Please design the outer half of an astronaut figure's left leg: thigh, shin and boot, as seen from the side. The figure is an indoor camera of 225 g, and one leg may have to carry it all.

Measure from the seam plane x = 0, outward +x, front -y, floor z = 0. The inner half has the same outline there: boot y -33 to 27.5 with its sole at z 1, shin -18.8 to 22 at z 22, knee -9.6 to 7.6 at z 38, thigh top z 46, rising outward at 30°.

The inner half brings three 6.6 mm tubes. Their 4.5 mm seats have floors at (x, y, z) = (7, -10.5, 7), (1.2, 10, 28.5) and (6, 17, 7). A 2 mm thread-forming screw passes 6.2 mm beyond each floor.

A dark disc, 12.6 mm across with a 2.94 mm peg 3 mm long along x, sits at (14.4, 6.7, 16.8), its face leaning 13° from upright.

Above z 32 the figure's hand swings past at x 10.8. Yearly need: 100,000.

This is the side people see, so no screw may break its surface. The bosses therefore grow from the inside of the wall and stop at the given floors. At 4.3 mm they enter the 4.5 mm seats with 0.1 mm a side, which lines up the seam. Their pilot holes are 1.6 mm across, 9 mm deep in the boot and 7 in the shin, so the screws' 6.2 mm never bottoms.

White ABS, injection moulded along x with a nominal 1.8 mm wall, gives thigh, shin and boot in one piece. A hollow that ran straight on behind the shin's lower edge, z 22, would leave 3.2 mm there, which can sink on the side people see. So it steps out behind that edge, by about 1 mm at z 24, fading out toward z 32: the wall is 2.0 mm at z 23 and at most 2.2 up to z 32. Behind the thigh's lower edge, z 38.9, a straight hollow would leave 3.1 mm; there it steps out by about 0.8 mm at z 40, fading out toward z 42, which leaves 1.9 at z 40. The two edges themselves stay a little thicker, since the grooves under them need their wall too: halfway along the side, the largest ball that fits inside the plastic is 2.3 mm across at the shin's edge and 2.2 at the thigh's, against 3.0 and 2.8 with a straight hollow. Round the rear corner of the shin's edge it grows to about 2.6 mm, and a slight sink may still show there. The boot is up to 17.8 mm deep. At z 32 the shin is down to about 10 mm, which clears the hand.

At the ankle a round boss, 14.8 mm across, is cut to the 13° face and gives the disc a border of about 1 mm. A 3 mm hole along the pull takes its peg, so the slanting face needs no slide.

Half of a dummy hinge decorates the knee.

The part in build123d (millimetres):

```python
"""Left leg outer."""

from bisect import bisect
from functools import cache
from itertools import accumulate
from math import copysign, cos, dist, hypot, pi, radians, sin, tan
from build123d import *

WALL = 1.8
DRAFT = 1.5
BOSS_DRAFT = 0.7
LEAD_IN = 0.3
PILOT_D, PILOT_DEPTH, PILOT_DRAFT = 1.6, 7, 0.6
BOSS_D = 4.3
PAD_T = 1
BOOT = [
    (PAD_T, -32.5, 27, 16.6, 17.1, 3.5, 0.22),
    (2.2, -33, 27.5, 17.1, 17.6, 3.5, 0.15),
    (8.2, -33, 27.5, 17.3, 17.8, 3.5, 0),
    (11, -31.8, 27.5, 17.1, 17.5, 3.4, 0),
    (14, -29.1, 27, 16.3, 16.7, 3.3, -0.1),
    (16, -26.2, 25.3, 14.8, 15.1, 3.2, -0.2),
    (17.6, -23, 19, 11.8, 12, 3.1, -0.3),
    (19, -18.2, 12, 6.5, 6.5, 3, -0.4),
]
BOOT_CREASE = 2  # the row at which the upright welt meets the cap
SHIN = [  # cuff, shin, knee groove and thigh; the shin's lower edge is level
    (13, -18.8, 21.5, 11.9, 12.1, 5, 0),
    (20.8, -17.6, 20.5, 11.3, 11.5, 5, 0),
    (22, -18.8, 22, 13.2, 13.2, 5, 0),
    (32.8, -15.9, 15.5, 10.4, 9.7, 4.5, 0),
    (38, -9.6, 7.6, 7, 5.4, 4, 0),
    (38.9, -10.6, 8.4, 9.3, 6.9, 4, 0),
    (51, -9.2, 6.6, 8.2, 3.8, 4, 0),
]
SHIN_ROOM = [  # the wall lies inside these rows
    (11, -18.9, 21.5, 11.9, 12.1, 5, 0),
    (22, -17.8, 20.7, 11.7, 11.8, 5, 0),
    (23, -18.4, 21.3, 12.8, 12.7, 5, 0),  # steps out behind the shin's lower edge
    (32.3, -15.9, 15.5, 10.4, 9.7, 4.5, 0),
    (37.8, -9.6, 7.6, 7.2, 5.6, 4, 0),
    (40, -10.4, 8.2, 9.1, 6.5, 4, 0),  # and behind the thigh's
    (42, -10.1, 7.9, 8.6, 6, 4, 0),
    (52, -9.1, 6.5, 8.1, 3.6, 4, 0),
]
KNEE_W, KNEE_Y, KNEE_Z = 5.6, -12.6, (34.6, 38.6)
HIP_Z, HIP_SLOPE = 46, 30  # the thigh's top at the seam, and its slant
ANKLE, ANKLE_TILT = (14.4, 6.7, 16.8), 13
ANKLE_BOSS_D = 14.8
ANKLE_PEG_D = 3
LEG_SCREWS = [(-10.5, 7, 7), (10, 28.5, 1.2), (17, 7, 6)]  # y, z, and x where well and boss meet
X, Y, Z = Vector(1, 0, 0), Vector(0, 1, 0), Vector(0, 0, 1)
INNER, OUTER = -1, 1
FAR = 60


def peg(start, way, d, length, draft=0.0):
    """A peg or core pin that is d across at its start, and widens by the draft."""
    plane = Plane(start, z_dir=way)
    if draft:
        return Solid.make_cone(d / 2, d / 2 + length * tan(radians(draft)), length, plane)
    return Solid.make_cylinder(d / 2, length, plane)


def wall_along_y(outline, start, end, draft=0.0):
    """An outline in x and z, drawn from one y to another; it widens by the draft."""
    with BuildPart() as wall:
        with BuildSketch(Plane.XZ.offset(-start)):
            with BuildLine():
                Polyline(outline, close=True)
            make_face()
        face = wall.pending_faces[0]
        face = face if face.normal_at().Y * (end - start) > 0 else -face
        extrude(face, abs(end - start), taper=-draft)
    return wall.part


def turned(profile, axis, through=(0, 0, 0)):
    """A profile of (distance along the axis, radius), revolved about that axis."""
    across = Z if abs(axis.Z) < 0.5 else Y
    corners = [Vector(through) + axis * along + across * r for along, r in profile]
    return Solid.revolve(Face(Wire.make_polygon(corners)), 360, Axis(through, axis))


def pilot(mouth, way, depth=PILOT_DEPTH, d=PILOT_D):
    """The cored hole of a thread-forming screw, with its lead-in; it has its size 2.5 in."""
    top, foot = (d / 2 + (2.5 - along) * tan(radians(PILOT_DRAFT)) for along in (LEAD_IN, depth))
    return turned([(-0.1, 0), (-0.1, top + LEAD_IN + 0.1), (LEAD_IN, top), (depth, foot), (depth, 0)], way, mouth)


def section(row, out, spans):
    """Half an outline, from the parting plane round to it again; it leans in by the draft."""
    z, u0, u1, depth, fullness, tilt, sag, hollow = row
    across, past = (X if out.Y else Y), 0.3
    half, lean = (u1 - u0) / 2, tan(radians(DRAFT)) * depth
    fine = []
    for k in range(401):
        turn = k * pi / 400
        v = sin(turn) ** (2 / fullness) if 0 < k < 400 else 0
        u = (half - lean * v) * copysign(abs(cos(turn)) ** (2 / fullness), cos(turn))
        fine.append((u + (u0 + u1) / 2, (depth + past - hollow / (1 + (u / 4) ** 2) ** 2) * v - past, z + tilt * v + sag * v * v))
    run = [0, *accumulate(dist(a, b) for a, b in zip(fine, fine[1:]))]
    points = []
    for k in range(spans + 1):
        s = run[-1] * k / spans
        i = min(bisect(run, s), 400) - 1
        u, reach, height = (a + (b - a) * (s - run[i]) / (run[i + 1] - run[i]) for a, b in zip(fine[i], fine[i + 1]))
        points.append(across * u + out * reach + Z * height)
    ends = [(across * -lean + (out * (depth + past) + Z * tilt) * way).normalized() * (run[-1] / spans) for way in (1, -1)]
    curve = Edge.make_spline(points, ends, parameters=list(range(spans + 1)), scale=False)
    return Wire([curve, Edge.make_line(points[-1], points[0])])


def even(rows, count):
    """Rows at even steps, on curves that pass through the given ones without overshooting."""
    steps = [hypot(b[0] - a[0], max(abs(v - u) for u, v in zip(a[1:4], b[1:4]))) for a, b in zip(rows, rows[1:])]
    rates = [[(v - u) / h for u, v in zip(a, b)] for a, b, h in zip(rows, rows[1:], steps)]
    slopes = [rates[0], *([2 * p * q / (p + q) if p * q > 0 else 0 for p, q in zip(a, b)] for a, b in zip(rates, rates[1:])), rates[-1]]
    laid = []
    for i in range(count):
        s, k = i * sum(steps) / (count - 1), 0
        while k < len(steps) - 1 and s > steps[k]:
            s, k = s - steps[k], k + 1
        t, h = s / steps[k], steps[k]
        laid.append([(1 + 2 * t) * (1 - t) ** 2 * a + t * (1 - t) ** 2 * h * p + t * t * (3 - 2 * t) * b + t * t * (t - 1) * h * q
                     for a, b, p, q in zip(rows[k], rows[k + 1], slopes[k], slopes[k + 1])])
    return laid


def inset(rows, wall, closed):
    """The rows of the surface that lies one wall further in; closed ends move in too."""
    low, high, inner = rows[0][0], rows[-1][0], []
    for k, row in enumerate(rows):
        a, b = rows[max(k - 1, 0)], rows[min(k + 1, len(rows) - 1)]
        lift = wall * (1 - 2 * (row[0] - low) / (high - low)) if closed else 0
        moved = []
        for column, way in ((1, -1), (2, 1), (3, 1)):
            slope = way * (b[column] - a[column]) / (b[0] - a[0])
            moved.append(row[column] - way * wall * max(hypot(1, slope) - slope * lift / wall, 0.5))
        inner.append((row[0] + lift, *moved, *row[4:]))
    return inner


def half_body(rows, out, wall=0.0, closed=True, count=0, spans=14):
    """Half a sculpted body on the side `out` of its parting plane, smooth through count sections, or else creased at each row.
    A row is z, two edges at the parting, depth, fullness (2 is an ellipse), and tilt, sag and hollow at full depth."""
    rows = [(*row, 0, 0, 0)[:8] for row in rows]
    rows = inset(rows, wall, closed) if wall else rows
    whole = Solid.make_loft([section(row, out, spans) for row in (even(rows, count) if count else rows)], ruled=not count)
    return whole.split(Plane((0, 0, 0), z_dir=out), Keep.TOP)


def ankle_plane(offset=0.0):
    return Plane(ANKLE, x_dir=Y, z_dir=(cos(radians(ANKLE_TILT)), 0, sin(radians(ANKLE_TILT)))).offset(offset)


def ankle_slice(d, low, high):
    """A cylinder along x between two planes parallel to the slanting ankle face."""
    rod = peg((-5, *ANKLE[1:]), X, d, 35)
    return rod.split(ankle_plane(low), Keep.TOP).split(ankle_plane(high), Keep.BOTTOM)


def above_hip(drop=0.0):
    """All that lies over the slanting top of the thigh."""
    rise = tan(radians(HIP_SLOPE)) * FAR
    return wall_along_y([(-FAR, HIP_Z - drop - rise), (FAR, HIP_Z - drop + rise), (FAR, 2 * FAR), (-FAR, 2 * FAR)], -FAR, FAR)


@cache
def leg_body(side, wall=0.0):
    """Boot, shin and thigh of the left leg; with a wall, the room inside."""
    def rows(table):
        return [(z, front, back, inner if side == INNER else outer, n, tilt) for z, front, back, inner, outer, n, tilt in table]
    with BuildPart() as body:
        if wall:
            add(half_body(rows(BOOT), X * side, wall, count=20))
        else:
            add([half_body(rows(part), X * side, count=count) for part, count in ((BOOT[:BOOT_CREASE + 1], 8), (BOOT[BOOT_CREASE:], 14))])
        add(half_body(rows(SHIN_ROOM if wall else SHIN), X * side, wall, closed=False))
        if side == INNER:
            add(above_hip(wall), mode=Mode.SUBTRACT)
        else:
            add(ankle_slice(ANKLE_BOSS_D - 2 * wall, -9, -wall))
            add(ankle_slice(ANKLE_BOSS_D + 0.6 + 2 * wall, -wall, 9), mode=Mode.SUBTRACT)
            if not wall:
                add(above_hip(), mode=Mode.SUBTRACT)
    return body.part


def knee(side):
    """Half of the dummy hinge on the front of the knee."""
    with BuildPart() as hinge:
        for width, proud in ((KNEE_W / 2, 0), (KNEE_W / 6, 0.3)):
            with BuildSketch(Plane.YZ):
                with Locations((KNEE_Y - proud, sum(KNEE_Z) / 2)):
                    RectangleRounded(4, KNEE_Z[1] - KNEE_Z[0] + proud, 0.9, align=(Align.MIN, Align.CENTER))
            extrude(amount=side * width)
    return hinge.part


@cache
def make_left_leg_outer():
    joints = [(x, y, z) for y, z, x in LEG_SCREWS]
    with BuildPart() as bosses:
        add([peg(joint, X, BOSS_D, 20, BOSS_DRAFT) for joint in joints])
        add(leg_body(OUTER, WALL / 2), mode=Mode.INTERSECT)
    with BuildPart() as leg:
        add([leg_body(OUTER), knee(OUTER)])
        add(leg_body(OUTER, WALL), mode=Mode.SUBTRACT)
        add(bosses.part)
        add([pilot((x, y, z), X, 9 if z < BOOT[2][0] else PILOT_DEPTH) for x, y, z in joints], mode=Mode.SUBTRACT)
        add(peg(Vector(ANKLE) - X * 4, X, ANKLE_PEG_D, 8), mode=Mode.SUBTRACT)
    return leg.part


result = make_left_leg_outer()
```
